The claw of a small robot bolts to a ring inside the end of its forearm tube. Technicians must be able to draw the claw's motor out through this ring without unplugging it.

- Tube: bore 60, with a 0.5 mm shoulder for the ring's rear face (datum). A 3 mm dowel comes in through the wall at 3.5, at 235°.
- Claw: seats on the ring at 7. Three M4 studs on a 46 mm circle at 60°, 180° and 300° hold it. The end of a 3 mm locating pin needs room at 0° on that circle.
- To pass through: a Ø32 motor between two legs, each 13 wide, which measure 56.4 across along the 90° line.
- Lamp wires pass at -38° on the 46 mm circle, with their plug.
- Moment on the joint: up to 22 N m.
- Quantity: 100 a year.

The ring is a 7 mm disc turned in 6061 to Ø59.9, which leaves 0.05 mm of glue all round, and then milled and drilled.

Its window follows what has to pass: a 37 mm hole for the motor, crossed by a 15 x 57 mm slot for the legs, with a side pocket for the lamp wires. The slot leaves only 1.1 to 1.5 mm of rim at its ends. That is enough because the tube backs it.

The three M4 threads go right through. They stand 2 mm clear of the slot and 2.5 mm clear of the hole. With studs at radius 23, 22 N m pulls the worst one with 22 / (1.5 x 0.023) = 640 N.

The same moment loads the glue with 22,000 / (π x 29.95² x 7) = 1.1 MPa. The dowel sits in a tight blind hole in the rim and fixes the claw's angle. A 0.2 mm chamfer on the rear edge eases the ring into the tube. It leaves a rear face of Ø59.5, and the shoulder begins at Ø59, so 0.25 mm of flat face rests on the shoulder all round. A 0.5 mm chamfer would cut the rear face to Ø58.9: the ring would rest on its chamfer, 0.05 mm too deep, and its datum face would touch nothing.

The part in build123d (millimetres):

```python
"""Tube ring. Bonded against the shoulder in the tube, and pinned; the three studs hold the whole claw to it. Its rear face, the datum, is at z = 151, and the claw's seat at z = 158."""

import math
from build123d import *

TIGHT = 0.02  # grip on dowel pins
BREAK = 0.3
TUBE_PLAY = 0.1
FORE_TUBE_D = 63
PALM_PCD = 46
PALM_DOWEL_ANGLE = 0
LAMP_WAY_ANGLE = -38
GRIP_MOTOR_Z = 158
TUBE_RING_Z, RING_SEAT_D, RING_BORE, RING_WINDOW, RING_WINDOW_R = 151, 60, 37, (15, 57), 3.1  # the grip drive draws out through the ring with its plugs on
RING_PIN, RING_PIN_L, RING_PIN_ANGLE = 3, 8, 235  # clocks the claw
FINGERS = 3
DOWN = (Align.CENTER, Align.CENTER, Align.MAX)


def polar(radius, angle, centre=(0, 0)):
    return centre[0] + radius * math.cos(math.radians(angle)), centre[1] + radius * math.sin(math.radians(angle))


def circle_of(pcd, count, first=0):
    return [polar(pcd / 2, first + 360 * k / count) for k in range(count)]


def outline(*corners, edge=0):
    """A face from corners (x, y), (x, y, "R", radius) or (x, y, "C", chamfer); other square outside corners are broken by edge."""
    points = [Vector(c[0], c[1]) for c in corners]
    hand = sum(a.cross(b).Z for a, b in zip(points, points[1:] + points[:1]))
    runs = []
    for k, (p, corner) in enumerate(zip(points, corners)):
        a, b = points[k - 1] - p, points[(k + 1) % len(points)] - p
        u, v, half = a.normalized(), b.normalized(), math.radians(a.get_angle(b)) / 2
        plain = edge and b.cross(a).Z * hand > 0 and half < 0.9 and p.X > 0 and min(a.length, b.length) > 2 * edge
        kind, size = corner[2:] or ("C", edge if plain else 0)
        back = size / math.tan(half) if kind == "R" else size
        crown = [p + (u + v).normalized() * (size / math.sin(half) - size)] if kind == "R" else []
        runs.append([p + u * back, *crown, p + v * back] if size else [p])
    edges = []
    for run, after in zip(runs, runs[1:] + runs[:1]):
        if len(run) > 1:
            edges.append(Edge.make_three_point_arc(*run) if len(run) == 3 else Edge.make_line(*run))
        edges.append(Edge.make_line(run[-1], after[0]))
    face = Face(Wire(edges))
    return face if face.normal_at().Z > 0 else -face


def half_section(*corners, edge=BREAK):
    """The half section of a turned piece, from (radius, z) corners."""
    return Plane.XZ * outline(*corners, edge=edge)


def at(z, points, flip=False):
    """Places at height z; flipped ones look down."""
    return [Pos(x, y, z) * Rot(180 * flip, 0, 0) for x, y in points]


def radial(radius, angle, z):
    """A place on a round face that looks outward."""
    return Rot(0, 0, angle) * Pos(radius, 0, z) * Rot(0, 90, 0)


def drilled(d, depth):
    Cylinder(d / 2, depth, align=DOWN, mode=Mode.SUBTRACT)


POSTS = circle_of(PALM_PCD, FINGERS, 180 / FINGERS)
RING_PIN_Z = (TUBE_RING_Z + GRIP_MOTOR_Z) / 2
LAMP_WAY_AT, PALM_DOWEL = polar(PALM_PCD / 2, LAMP_WAY_ANGLE), polar(PALM_PCD / 2, PALM_DOWEL_ANGLE)
INSERT_R = (RING_SEAT_D - TUBE_PLAY) / 2


def ring_window():
    with BuildSketch() as window:
        Circle(RING_BORE / 2)
        RectangleRounded(*RING_WINDOW, RING_WINDOW_R)
        SlotCenterPoint(polar(PALM_PCD / 4, LAMP_WAY_ANGLE), LAMP_WAY_AT, 2 * RING_WINDOW_R)
    return window.sketch


def tube_ring_section():
    return half_section((0, TUBE_RING_Z), (INSERT_R, TUBE_RING_Z, "C", 0.2), (INSERT_R, GRIP_MOTOR_Z), (0, GRIP_MOTOR_Z))  # the small chamfer leaves the datum 0.25 of flat on the tube's shoulder


with BuildPart() as part:
    revolve(tube_ring_section(), Axis.Z)
    extrude(Plane.XY.offset(TUBE_RING_Z) * ring_window(), GRIP_MOTOR_Z - TUBE_RING_Z, mode=Mode.SUBTRACT)
    for d, points in ((4, POSTS), (3.1, [PALM_DOWEL])):
        with Locations(*at(GRIP_MOTOR_Z, points)):
            drilled(d, GRIP_MOTOR_Z - TUBE_RING_Z)
    with Locations(radial(FORE_TUBE_D / 2, RING_PIN_ANGLE, RING_PIN_Z)):
        drilled(RING_PIN - TIGHT, RING_PIN_L + 0.5)

result = part.part
```
